We need the piece that joins a servo's shaft to a crank and also stops the crank. It sits on a worn elbow brace, indoors, ten a year.

Datum: the shaft's shoulder. The shaft has a 25-tooth spline, 8 mm over the teeth and 7.4 at the root, 6 mm long, and an M4 thread in its end. The crank is a flat plate 3 mm thick and 24 wide, lying 6 mm above the shoulder.

The stop is a fixed buffer, 16 mm across, reaching from 9 mm below the shoulder to 11 above. With x toward the hand and y forward, its centre lies at y = -24 and x = -4.6, 1.4 or 13.0. The crank must then stop at 97°, 111° or 140° from x toward y. Full torque is 9 N m, into the crank or into the buffer.

The spline, the crank's seat and the stop share one 6 mm thickness, so the hub is a flat profile: 6061-T6 plate, laser cut, drilled, tapped, broached and anodised.

The body is 24 mm round like the crank. Five M3 threads hold the crank: four on a 16 mm circle, and one 24 mm out on a tapered arm, where it has three times their lever against the torque. The M4 screw clamps everything to the shaft. On the spline, 9 N m is 2,340 N at 3.85 mm radius, or about 57 MPa on the 5.5 mm of length that the lead-in leaves, if all the teeth share it.

A tail 10 mm wide points 130° round from the crank. Its flank touches the buffer at all three settings, because half the tail and half the buffer make the 13 mm between their middles. The worst bending is at the last setting: 375 N × 12 mm on a section of 100 mm³, or 45 MPa. Fillets of 3 mm ease the tail's root.

The part in build123d (millimetres):

```python
"""Motor hub."""

import math
from itertools import pairwise
from build123d import *

LEAD_IN = 0.4
CRANK_W = 24
HUB_T, HUB_CIRCLE, HUB_ARM, HUB_TIP_R = 6, 16, 24, 5
HUB_TAIL, HUB_TAIL_BLEND = 130, 3  # the hub's tail, this far round from the crank, meets the buffer
SPLINE_D, SPLINE_ROOT, SPLINE_TEETH, SPLINE_PLAY = 8, 7.4, 25, 0.04  # 25-tooth servo spline
FLIP = Rot(180, 0, 0)


def polar(r, angle):
    return Vector(r * math.cos(math.radians(angle)), r * math.sin(math.radians(angle)))


HUB_HOLES = [*(polar(HUB_CIRCLE / 2, a) for a in range(45, 360, 90)), Vector(HUB_ARM, 0)]


def wrap(posts, start=None, end=None):
    """A line laid anticlockwise round posts (x, y, r), from one angle to another; without an angle it ends on the straight."""
    leaves = [math.degrees(math.atan2(y1 - y0, x1 - x0) - math.acos((r0 - r1) / math.hypot(x1 - x0, y1 - y0))) for (x0, y0, r0), (x1, y1, r1) in pairwise(posts)]
    angles = [leaves[0] if start is None else start, *leaves, leaves[-1] if end is None else end]
    line, last = [], None
    for (x, y, r), (a, b) in zip(posts, pairwise(angles)):
        turn = round(b - a, 9) % 360
        first, middle, final = (Vector(x, y) + polar(r, a + turn * k) for k in (0, 0.5, 1))
        if last is not None:
            line.append(Edge.make_line(last, first))
        if turn:
            line.append(Edge.make_three_point_arc(first, middle, final))
        last = final
    return line


def spline_outline(play=0.0):
    step = 360 / SPLINE_TEETH
    return [polar((d + play) / 2, (k + part) * step) for k in range(SPLINE_TEETH) for d, part in ((SPLINE_D, 0), (SPLINE_ROOT, 0.5))]


def hub_outline():
    with BuildSketch() as outline:
        add(Face(Wire(wrap([(0, 0, CRANK_W / 2), (HUB_ARM, 0, HUB_TIP_R), (0, 0, CRANK_W / 2)], 180, 180))))
        with Locations(polar(HUB_ARM / 2, HUB_TAIL)):
            SlotCenterToCenter(HUB_ARM, 2 * HUB_TIP_R, rotation=HUB_TAIL)
        fillet(outline.vertices().sort_by_distance(polar(CRANK_W / 2, HUB_TAIL))[:2], HUB_TAIL_BLEND)
    return outline.sketch


with BuildPart() as hub:
    extrude(hub_outline(), amount=HUB_T, dir=(0, 0, 1))
    with BuildSketch():
        Polygon(*spline_outline(SPLINE_PLAY), align=None)
        with Locations(*HUB_HOLES):
            Circle(1.5)  # M3
    extrude(amount=HUB_T, mode=Mode.SUBTRACT)
    with Locations(FLIP):
        CounterSinkHole(SPLINE_ROOT / 2 - 0.1, SPLINE_D / 2 + LEAD_IN, HUB_T, 90)

result = hub.part
```
